We need the large wheel of a 6:1 reduction that turns a toy aircraft's propeller at 5,000 rpm. It passes 0.039 N m, 0.08 at peak, and people fly this indoors, so it should be quiet and light.

Heights are from the arm's seam, on the rotor axis. The brass pinion has 11 teeth, module 0.4, 20°, profile shift +0.35, on an axis 15.45 mm away; its teeth stand from 3.8 to 8.8. The steel spindle is 2.99 mm, and from height 4 to 9.5 it has a knurl of 3.1. From there to 12.5 it is left without a knurl, for the sleeve's mould to seal on. A plastic sleeve on it begins at 11.

Below, a shim of 4.2 mm outside diameter lies on the bearing with its top at 3.3. At rest the rotor's weight comes down on that shim through your part; the heights given here are for a rotor lifted 0.1 mm off it. Number a year: 120,000.

Acetal runs quietly on brass with little oil, and moulding suits a wheel with lightening holes. It has 66 teeth, with a shift of -0.35 to answer the pinion's.

The face is 3.5 mm, from 4.5 to 8.0, inside the pinion's length. Tooth force is 39 / 13.2 = 3.0 N. The shift and the backlash thin the teeth, to a form factor of about 0.29, so the stress is about 3.0 / (3.5 x 0.4 x 0.29) = 7 MPa, or 15 at peak, which is low for acetal.

Behind the teeth is a rim of about 1.5 mm and a web of 1.5, so the walls are alike and the wheel cools evenly and stays round. Five 4.6 mm holes save weight.

The hub is 6.6 across and runs from 3.4 up to the sleeve at 11. Its 3.02 bore slips over the plain spindle and then grips the knurl for 5.5 mm. A 4.4 mm nose stands 0.3 proud at the lower end and meets the shim. The gate lies in the step beside it, where its scar can't rub.

CAD program (CadQuery, mm):

```python
"""Main gear. Z = 0 is the underside of the teeth, 4.5 above the arm's seam."""

import math
import cadquery as cq

DRAFT = 0.6
MODULE = 0.4
GEAR_TEETH = 66
SHIFT = 0.35
PRESSURE_ANGLE = 20
GEAR_BACKLASH = 0.08
GEAR_HUB_Z, GEAR_HUB_D, GEAR_Z, GEAR_W, GEAR_WEB, GEAR_BORE = 3.4, 6.6, 4.5, 3.5, 1.5, 3.02
GEAR_NOSE = (4.4, 0.3)  # the thrust face, which stands proud of the gate
GEAR_RIM_R, GEAR_HOLES, GEAR_HOLE_R, GEAR_HOLE_D = 11, 5, 7.2, 4.6
SLEEVE_Z = 11


def tan(degrees):
    return math.tan(math.radians(degrees))


def polar(r, degrees):
    return r * math.cos(math.radians(degrees)), r * math.sin(math.radians(degrees))


def turned(points):
    """The outline (r, z) revolved about Z."""
    return cq.Workplane("XZ").polyline(points).close().revolve(360, (0, 0), (0, 1))


def pin(d, z0, z1, draft=DRAFT):
    """A round boss or core pin, d across at z0, that widens toward z1."""
    return turned([(0, z0), (d / 2, z0), (d / 2 + abs(z1 - z0) * tan(draft), z1), (0, z1)])


def tip_radius(teeth, shift):
    return MODULE * (teeth / 2 + 1 + shift)


def toothed(teeth, shift, backlash):
    """The outline of an involute spur wheel with a tooth on +X."""
    angle = math.radians(PRESSURE_ANGLE)
    base, tip = MODULE * teeth / 2 * math.cos(angle), tip_radius(teeth, shift)
    root = tip - 2.25 * MODULE
    middle = (root + tip) / 2

    def involute(a):
        return math.tan(a) - a

    def half(r):
        thickness = (math.pi / 2 + 2 * shift * math.tan(angle) - backlash / MODULE) / teeth
        return math.degrees(thickness + involute(angle) - involute(math.acos(base / r)))

    def at(r, side, k):
        return polar(r, 360 * k / teeth + side * half(r))

    outline = cq.Workplane("XY").moveTo(*at(root, -1, 0))
    for k in range(teeth):
        outline = (
            outline.threePointArc(at(middle, -1, k), at(tip, -1, k))
            .threePointArc(polar(tip, 360 * k / teeth), at(tip, 1, k))
            .threePointArc(at(middle, 1, k), at(root, 1, k))
            .threePointArc(polar(root, 360 * (k + 0.5) / teeth), at(root, -1, k + 1))
        )
    return outline.close()


r, end, top = GEAR_BORE / 2, GEAR_HUB_Z - GEAR_Z, SLEEVE_Z - GEAR_Z

part = (
    toothed(GEAR_TEETH, -SHIFT, GEAR_BACKLASH)
    .extrude(GEAR_W)
    .cut(pin(2 * GEAR_RIM_R, GEAR_WEB, GEAR_W, 5))
    .union(pin(GEAR_HUB_D, top, GEAR_WEB))
    .union(pin(GEAR_HUB_D, end + GEAR_NOSE[1], 0))
    .union(pin(GEAR_NOSE[0], end, end + 2 * GEAR_NOSE[1]))
)
part = (
    part.edges("%CIRCLE")
    .filter(lambda edge: edge.IsClosed() and -0.01 < edge.Center().z < GEAR_WEB + 0.01)
    .fillet(GEAR_WEB / 3)
)

holes = (
    cq.Workplane("XY")
    .polarArray(GEAR_HOLE_R, 0, 360, GEAR_HOLES)
    .circle(GEAR_HOLE_D / 2)
    .extrude(GEAR_W)
)
bore = turned([(0, -2), (r, -2), (r, top - 0.3), (r + 0.3, top), (0, top)])

result = part.cut(holes).cut(bore)
```
